At the end of a 3 kg robot arm, tools bolt to a standard face, ISO 9409-1-50-4-M6: rim Ø63, recess Ø31.5, four M6 on Ø50 at 45°, and a 6 mm pin hole on the same circle at 0°. Depths below are from that face.

The wrist enters from behind with a spigot of Ø55.96, ending at 32.05. It has eight radial M2.5 threads at 36.5, from 22.5° in 45° steps, and a 2.5 mm pin at 0°, depth 38.25, standing 2.5 out. A Ø64 rubber band covers the seam from 33.55; stay within 40.05.

Inside goes a circuit board, Ø44.6, with a notch 12 mm wide and 3.5 mm deep at 0° for the socket's end, on 3 mm spacers, with two M2.5 × 10 screws 19 mm from the axis at 90 and 270°, and 13 mm of room behind it for wires. An M8 × 1 socket with 6.5 mm of thread faces out at 0°, depth 19.

A crash brings 27 N m. Splashed indoors; 3,000 a year.

One turned piece of 6061-T6 joins tool face and wrist socket, so the two stay in line. It is milled for the socket's flat, drilled in a jig and anodised.

The recess is 6.5 mm deep and the board's room starts at 14, so a 7.5 mm floor closes the front. The M6 holes have 8.5 mm of thread, 1.4 diameters, and end about 1.5 mm short of the room's depth. A 27 N m blow pulls the worst bolt with only about 290 N.

The room is Ø46, which clears the board by 0.7 mm all round. The M8 socket needs a flat to seal on. It lies 28.3 mm from the axis and leaves 5.3 mm of wall for the thread.

At the back the bore opens to Ø56 and leaves a shoulder that stops the spigot. The lip round it is 3 mm thick, has eight countersunk holes, and is notched for the pin.

The model, in CadQuery:

```python
"""Tool flange. z = 0 is the tool face, with z pointing out of it and x toward the pin hole and the socket."""

import math
import cadquery as cq

TOOL_LENGTH = 81.9
LEAD_IN = 0.4
PITCH = {2.5: 0.45, 6: 1, 8: 1}
CLEARANCE = {2.5: 2.9}
FLAT_HEAD = {2.5: (4.7, 1.5)}  # ISO 14581: a 90 degree cone under a plain rim
BAND_T = 1
SEAL_ROOM = 3
SOCKET_EDGE = 0.5  # the chamfer over which a band is drawn on
SOCKET_SINK = 1.5
SEAM_SINK = 0.15
NOTCH_W, NOTCH_DEPTH = 2.56, 3.5
POST_M = 2.5
POST_STUD = 6

r = 32  # barrel and port
end = 38.85  # origin to the output end
band = 9.5
lip_wall = 3
seam_m, seam_n = 2.5, 8
lip = band - SEAL_ROOM
lip_r = r - BAND_T
bore = lip_r - lip_wall
seam_at = FLAT_HEAD[seam_m][0] / 2 + 0.6

TOOL_H = TOOL_LENGTH - end - band
TOOL_RIM_D, TOOL_RIM_H, TOOL_RECESS_D, TOOL_PCD, TOOL_PIN_D, TOOL_TAP = 63, 6.5, 31.5, 50, 6, 8.5
TOOL_FLAT, TOOL_FLAT_H, TOOL_SOCKET_AT = 28.3, 14, 19  # the flat for the M8 socket, from axis and face
TOOL_ROOM_R, TOOL_FLOOR = 23, 14
TOOL_POST_R = 19


def tan(angle):
    return math.tan(math.radians(angle))


def turned(corners):
    """The solid that a half section of (radius, z) sweeps about z."""
    return cq.Workplane("XZ").polyline(corners).close().revolve(360, (0, 0, 0), (0, 1, 0))


def drilled(d, depth):
    """A blind hole toward -z with the drill's point; it starts above the face."""
    return turned([(0, 1), (d / 2, 1), (d / 2, -depth), (0, -depth - d / 2 / tan(59))])


def tapped(m, thread, depth):
    """A tapped hole toward -z: the thread at its major diameter, then the core hole."""
    core = (m - PITCH[m]) / 2
    return turned([(0, 1), (m / 2, 1), (m / 2, -thread), (core, -thread), (core, -depth), (0, -depth - core / tan(59))])


def countersunk(m, depth, across, rim):
    """A clearance hole toward -z with a 90 degree countersink; the cone starts `rim` deep."""
    hole, head = CLEARANCE[m] / 2, across / 2
    return turned([(0, 0.05), (head, 0.05), (head, -rim), (hole, hole - head - rim), (hole, -depth), (0, -depth)])


def head_rim(m):
    """The height of an ISO 14581 head's plain rim."""
    across, high = FLAT_HEAD[m]
    return high - (across - m) / 2


def outward(tool, radius, z):
    """The tool on a cylinder at +x, with its z pointing outward."""
    return tool.rotate((0, 0, 0), (0, 1, 0), 90).translate((radius, 0, z))


def seam_countersink(m):
    """Sunk by the head's rim, so that the whole head lies under the lip's face and the band seals on this."""
    return FLAT_HEAD[m][0] + 2 * SEAM_SINK


def socket_cuts():
    """What makes a lip a socket: bore with lead-in, the pin's notch and the screws' holes"""
    cuts = turned([
        (0, -SOCKET_SINK), (bore, -SOCKET_SINK), (bore, lip - LEAD_IN),
        (bore + LEAD_IN + 0.2, lip + 0.2), (0, lip + 0.2)])
    notch = (
        cq.Workplane("XY")
        .box(6, NOTCH_W, 5, centered=(True, True, False))
        .translate((bore + 1.5, 0, lip - NOTCH_DEPTH))
    )
    cuts = cuts.union(notch)
    screw = outward(countersunk(seam_m, lip_wall + 0.5, seam_countersink(seam_m), head_rim(seam_m)), lip_r, seam_at)
    for k in range(seam_n):
        cuts = cuts.union(screw.rotate((0, 0, 0), (0, 0, 1), (k + 0.5) * 360 / seam_n))
    return cuts


flange = turned([
    (0, -TOOL_RIM_H), (TOOL_RECESS_D / 2, -TOOL_RIM_H),
    (TOOL_RECESS_D / 2, -LEAD_IN), (TOOL_RECESS_D / 2 + LEAD_IN, 0),
    (TOOL_RIM_D / 2 - 1, 0), (TOOL_RIM_D / 2, -1), (TOOL_RIM_D / 2, -TOOL_RIM_H),
    (r, -TOOL_RIM_H - 0.5), (r, -TOOL_H), (lip_r, -TOOL_H),
    (lip_r, -TOOL_H - lip + SOCKET_EDGE), (lip_r - SOCKET_EDGE, -TOOL_H - lip),
    (TOOL_ROOM_R, -TOOL_H - lip), (TOOL_ROOM_R, -TOOL_FLOOR), (0, -TOOL_FLOOR)])

flange = flange.cut(socket_cuts().rotate((0, 0, 0), (1, 0, 0), 180).translate((0, 0, -TOOL_H)))

tool_screw = tapped(6, TOOL_TAP, TOOL_TAP + 2.5).translate((TOOL_PCD / 2, 0, 0))
for angle in (45, 135, 225, 315):
    flange = flange.cut(tool_screw.rotate((0, 0, 0), (0, 0, 1), angle))

flange = flange.cut(drilled(TOOL_PIN_D, TOOL_RIM_H + 1).translate((TOOL_PCD / 2, 0, 0)))

flat = (
    cq.Workplane("XY")
    .box(10, 2 * r, TOOL_FLAT_H, centered=(False, True, True))
    .translate((TOOL_FLAT, 0, -TOOL_SOCKET_AT))
)
flange = flange.cut(flat).cut(outward(tapped(8, 8, 9.5), TOOL_FLAT, -TOOL_SOCKET_AT))

post_screw = tapped(POST_M, POST_STUD + 1, POST_STUD + 2.5).rotate((0, 0, 0), (1, 0, 0), 180)
for y in (TOOL_POST_R, -TOOL_POST_R):
    flange = flange.cut(post_screw.translate((0, y, -TOOL_FLOOR)))

result = flange
```
